Two carriages run along the upright front of a gantry beam, and one cover must keep dust off the ball screws behind them. It seats on a block at the middle and on end plates, with pairs of M4 threads 20 mm above and below the centre line at 0 and ±887 mm; the end plates' outer faces are at ±892 mm. Each carriage reaches round the cover: its body passes 2 mm behind the seating plane, its arms 44 mm above and below the centre line, and a plate 6 mm in front. Guide rails run above and below the screws; their faces lie 20 mm behind the seating plane and 2 mm in front of the screws. The drives' motor mounts lie flush with the seating plane, from 707 to 780 mm on either side of the middle. The yearly need is 240.

The carriages leave a slot 88 mm high and 6 mm deep in front of the seats, so the cover is a flat strip. I laser-cut it from 2 mm 5052-H32 and anodise it. There are no folds, because a flange would meet a carriage.

It is 84 mm wide, which leaves 2 mm to each arm, and 4 mm remain in front. The length is 1,786 mm, 1 mm past each end plate. Six 4.5 mm holes match the threads.

The strip stands on edge, so its weight acts across its 84 mm width and doesn't bow it toward the carriages. A push on its face does. The motor mounts back it at 707 mm, which leaves a free span of about 700 mm to the middle block. With fixed ends its stiffness would be 192 × 70,000 × 56 / 700³ = 2.2 N/mm; the strip can tilt a little on the mount, which leaves about 1.9 N/mm. So some 4 N closes the 2 mm gap behind.

It stops dust from the front, and dust that falls straight down passes in front of the screws. The 20 mm slots above and below it stay open for the carriages, so fine dust can still drift in. It is no guard.

CAD program (CadQuery, mm):

```python
"""Beam cover. x points up, y out of the beam's front and z along it; the seating plane is at y = 30."""

import cadquery as cq

CLEARANCE = {3: 3.4, 4: 4.5, 5: 5.5, 6: 6.6, 8: 9}

AXIS_H = 30
BEAM_L = 1764
END_T, STRIP, STRIP_T = 10, 42, 2

span = BEAM_L + 2 * (END_T + 1)

strip = (
    cq.Workplane("XZ", origin=(0, AXIS_H, 0))
    .rect(2 * STRIP, span)
    .extrude(-STRIP_T)
    .edges("|Y")
    .fillet(2)
    .faces(">Y")
    .workplane(origin=(0, 0, 0))
    .rarray(2 * 20, (BEAM_L + END_T) / 2, 2, 3)
    .hole(CLEARANCE[4])
)

result = strip
```
